A pressure cooker is carried with two hands: one on a long grip, the other on this short handle opposite. Measure heights from the hob and reach from the pot's axis.
- Mount on a welded bracket: face 21 wide and 19 high, 22.5 off the wall and square out from a point 148 up on it, which puts its middle 146.6 up. The wall's radius is 109.4 at that point and it leans out 3.5° toward the top. One M5 screw goes through the middle.
- A thin steel flame guard, 79 wide and reaching 15 above and 15 below the screw, has its face 19.5 off the wall. It must carry no load; press in its two spring leaves by 0.3, at 13 either side of the screw and 7.5 above it.
- The lid turns overhead: radius 124, lowest point at 168.9.
- Stay within a reach of 200, for the cupboard.
- Fingers must go through it and not touch the pot.
- Load: 50 N upward at a reach of 170. Gas heat from below, washing-up. 100,000 a year.

Hot gas rises past this handle, so it is moulded in phenolic, which doesn't melt. The mould parts through the middle of the loop, and a side core forms the root's pocket and the screw's hole.

The loop is 84 mm wide and reaches 184 mm. Its opening is 24.5 mm deep in the middle, which takes the fingers, and the root stands between them and the pot. The bar is 12 mm wide and 11 mm high, with 2.5 mm rounds. At 50 N its two arms bend to under 5 MPa. The handle starts about 5 mm outside the lid's edge. The loop rises 5° outward, and its highest point, at 167.8, stays about 1 mm below the lid's lowest.

The pocket's floor seats on the bracket, and 6 mm of phenolic lies under the screw's head. The screw goes in from outside through a slot that is open downward; its head, on a 1.2 mm lock washer, lies about 4.5 mm deep, just below the finger opening. It has to be out of reach: the head is joined by steel to the pot, which reaches about 119 °C under pressure, and would burn fingers in the loop. With the root's outer face at a reach of 139.5 the head would stand about 3.5 mm proud, so the root goes out to 147.5 and carries the whole loop 8 mm further out. That makes the root 18 mm thick, which takes longer to cure. The slot is 11 mm wide at the screw, with 1° of draft, and still passes the 9.5 mm head: a finger 12 mm thick would go right into a slot of 13 mm, but sinks only 3.6 mm into this one and stops short of the head. The hand lifts at a reach of about 178, which is 30.5 mm from the root, and the stress above holds for that lever. The root clears the guard by 0.3 mm; two pips bend the leaves and hold the guard on the pot.

The model, in FreeCAD:

```python
"""Loop handle."""

import FreeCAD as App
import Part
from FreeCAD import Vector
from math import cos, radians, sin, sqrt, tan

POT_R = 111
POT_TAPER = 3.5
RIM_Z = 174
FIX_Z = 148
SEAT_DEPTH = 28.5
POT_SCREW = 5
BRACKET_W = 21
BRACKET_H = 19
BRACKET_DEPTH = 22.5
GUARD_TOP = 15
GUARD_BOTTOM = -15
GUARD_CORNER = 5
GUARD_GAP = 0.3
LEAF_BENT = 0.3
PIP_X = 13
PIP_Y = 7.5
PIP_R = 1.2
LOOP_GUARD = dict(half=39.5, side=-2, depth=19.5)
LOOP_Z, LOOP_H, LOOP_RISE, LOOP_REACH, LOOP_HALF, LOOP_BAR, LOOP_ROOT_R = 158.5, 11, 5, 184, 42, 12, 147.5
PLAY = 0.2
DRAFT = 1


def wall_r(z):
    """The outside radius of the pot at height z."""
    return POT_R - (RIM_Z - z) * tan(radians(POT_TAPER))


FIXING = App.Placement(
    Vector(wall_r(FIX_Z), 0, FIX_Z),
    App.Rotation(
        Vector(0, 1, 0),
        Vector(sin(radians(POT_TAPER)), 0, cos(radians(POT_TAPER))),
        Vector(cos(radians(POT_TAPER)), 0, -sin(radians(POT_TAPER))),
        "ZXY",
    ),
)


def placed(shape, plane):
    """The shape, moved into the frame of a plane."""
    shape.Placement = plane * shape.Placement
    return shape


def outward(a, b):
    """The direction to the right of the line from a to b."""
    along = (b - a).normalize()
    return Vector(along.y, -along.x, 0)


def turn_centre(a, b, depth, middle, reach):
    """The point at depth to the left of the line from a to b, and at the distance reach from middle."""
    along = (b - a).normalize()
    start = a - outward(a, b) * depth - middle
    s = start.dot(along)
    return middle + start + along * (sqrt(s**2 - start.dot(start) + reach**2) - s)


def bend(centre, radius, start, end):
    """Three points of an arc about centre, from the direction start to the direction end."""
    return [centre + d * radius for d in (start, (start + end).normalize(), end)]


def mirrored(points):
    """The points mirrored in the x axis, in reverse order."""
    return [Vector(p.x, -p.y, 0) for p in reversed(points)]


def outline(parts):
    """A closed wire of lines (two points) and arcs (three points), joined by straight lines."""
    edges = []
    for part, following in zip(parts, parts[1:] + parts[:1]):
        curve = Part.Arc(*part) if len(part) == 3 else Part.LineSegment(*part)
        edges.append(curve.toShape())
        if part[-1].distanceToPoint(following[0]) > 1e-6:
            edges.append(Part.LineSegment(part[-1], following[0]).toShape())
    return Part.Wire(edges)


def front(a, b, reach, corner, grow):
    """The bowed front, with round corners, between the side from a to b and its mirror image."""
    rise = reach - b.x
    radius = (b.y**2 + rise**2) / (2 * rise)
    middle = Vector(reach - radius, 0, 0)
    centre = turn_centre(a, b, corner, middle, radius - corner)
    turn = bend(centre, corner + grow, outward(a, b), (centre - middle).normalize())
    other = mirrored(turn)
    return [turn, [turn[-1], Vector(reach + grow, 0, 0), other[0]], other]


def bow(a, b, reach, corner, grow):
    """An outline with a straight back and a bowed front."""
    back = a + outward(a, b) * grow
    return outline([[Vector(back.x, -back.y, 0), back]] + front(a, b, reach, corner, grow))


def drafted(near, far, height):
    """The solid between one outline and another at the given height above it."""
    return Part.makeLoft([near, far.translated(Vector(0, 0, height))], True, True)


def off_wall(depth):
    """All that lies less than depth from the pot's wall as it curves at the height of the fixing."""
    r = wall_r(FIX_Z)
    return placed(Part.makeCylinder(r + depth, 120, Vector(0, 60, -r), Vector(0, -1, 0)), FIXING)


def shield(half, side, grow):
    """The outline of the handle's root behind a flame guard; its top corners vanish in the handle."""
    wire = bow(Vector(-GUARD_TOP, -half, 0), Vector(-side, 1 - half, 0), -GUARD_BOTTOM, GUARD_CORNER, grow)
    return wire.rotated(Vector(0, 0, 0), Vector(0, 0, 1), -90)


def bracket_outline(grow):
    """The outline of the room for the bracket."""
    x = BRACKET_W / 2 + PLAY - 0.5
    y = BRACKET_H / 2 + PLAY - 0.5
    ways = [Vector(-1, 0, 0), Vector(0, -1, 0), Vector(1, 0, 0), Vector(0, 1, 0)]
    corners = []
    for start, end in zip(ways, ways[1:] + ways[:1]):
        to = start + end
        corners.append(bend(Vector(to.x * x, to.y * y, 0), 0.5 + grow, start, end))
    return outline(corners)


def socket(depth):
    """What a handle leaves free for its flame guard, the bracket and the screw."""
    room = off_wall(depth + GUARD_GAP)
    for x in (PIP_X, -PIP_X):
        pip = Part.makeCone(PIP_R / 2, PIP_R, 2, Vector(x, PIP_Y, depth - 2), Vector(0, 0, 1))
        room = room.cut(placed(pip, FIXING))
    room = room.fuse(off_wall(depth - LEAF_BENT))
    bracket = drafted(
        bracket_outline(BRACKET_DEPTH * tan(radians(POT_TAPER + DRAFT))),
        bracket_outline(0),
        BRACKET_DEPTH,
    )
    length = SEAT_DEPTH - BRACKET_DEPTH + 1
    middle = FIXING.multVec(Vector(0, 0, (BRACKET_DEPTH + SEAT_DEPTH) / 2))
    screw = Part.makeCone(
        POT_SCREW / 2 + 0.45,
        POT_SCREW / 2 + 0.35,
        length,
        middle - Vector(length / 2, 0, 0),
        Vector(1, 0, 0),
    )
    return room.fuse(placed(bracket, FIXING)).fuse(screw)


def screw_way():
    """The flat seat of a handle's screw, and the way to it, open downward and too narrow for a finger."""
    points = [(-6.03, -30), (6.03, -30), (5.4, 6), (-5.4, 6), (-6.03, -30)]
    wire = Part.makePolygon([Vector(x, y, SEAT_DEPTH) for x, y in points])
    return placed(Part.Face(wire).extrude(Vector(0, 0, 60)), FIXING)


LOOP_PLANE = App.Placement(
    Vector(0, 0, LOOP_Z),
    App.Rotation(Vector(0, 1, 0), -LOOP_RISE),
    Vector(LOOP_ROOT_R - 10, 0, 0),
)
LOOP_SIDE = (Vector(POT_R, -LOOP_HALF, 0), Vector(LOOP_REACH - 9, 2 - LOOP_HALF, 0))


def plan(grow):
    """The outline of the loop."""
    return bow(*LOOP_SIDE, LOOP_REACH, 22, grow)


def eye(grow):
    """The outline of the opening in the loop."""
    centre = turn_centre(*LOOP_SIDE, LOOP_BAR + 3, Vector(0, 0, 0), LOOP_ROOT_R + 3)
    inward = (Vector(0, 0, 0) - centre).normalize()
    turn = bend(centre, 3 + grow, inward, outward(*LOOP_SIDE))
    other = mirrored(turn)
    root_arc = [other[-1], Vector(LOOP_ROOT_R - grow, 0, 0), turn[0]]
    return outline([other, root_arc, turn] + front(*LOOP_SIDE, LOOP_REACH, 22, grow - LOOP_BAR))


# the upper half of the loop, mirrored in its middle plane
lean = LOOP_H / 2 * tan(radians(LOOP_RISE + 2))
loop = drafted(plan(0), plan(-lean), LOOP_H / 2).cut(drafted(eye(0), eye(lean), LOOP_H / 2))
top = max(loop.Faces, key=lambda face: face.CenterOfMass.z)
loop = loop.makeFillet(2.5, top.Edges)
loop = loop.fuse(loop.mirror(Vector(0, 0, 0), Vector(0, 0, 1)))
loop = placed(loop, LOOP_PLANE)

# the root behind the flame guard, up to the middle of the loop
root = Part.Face(shield(LOOP_GUARD["half"], LOOP_GUARD["side"], 0.7)).extrude(Vector(0, 0, SEAT_DEPTH + 13))
root = placed(root, FIXING)
root = root.common(
    Part.makeCone(LOOP_ROOT_R + 0.3, LOOP_ROOT_R - 1, 32, Vector(0, 0, LOOP_Z + 2), Vector(0, 0, -1))
)
root = root.cut(placed(Part.makeBox(400, 200, 60, Vector(-200, -100, 0)), LOOP_PLANE))

loop = loop.fuse(root)
loop = loop.cut(socket(LOOP_GUARD["depth"]))
loop = loop.cut(screw_way().common(Part.makeCylinder(LOOP_ROOT_R + 2, LOOP_Z)))

result = loop.removeSplitter()
Part.show(result)
```
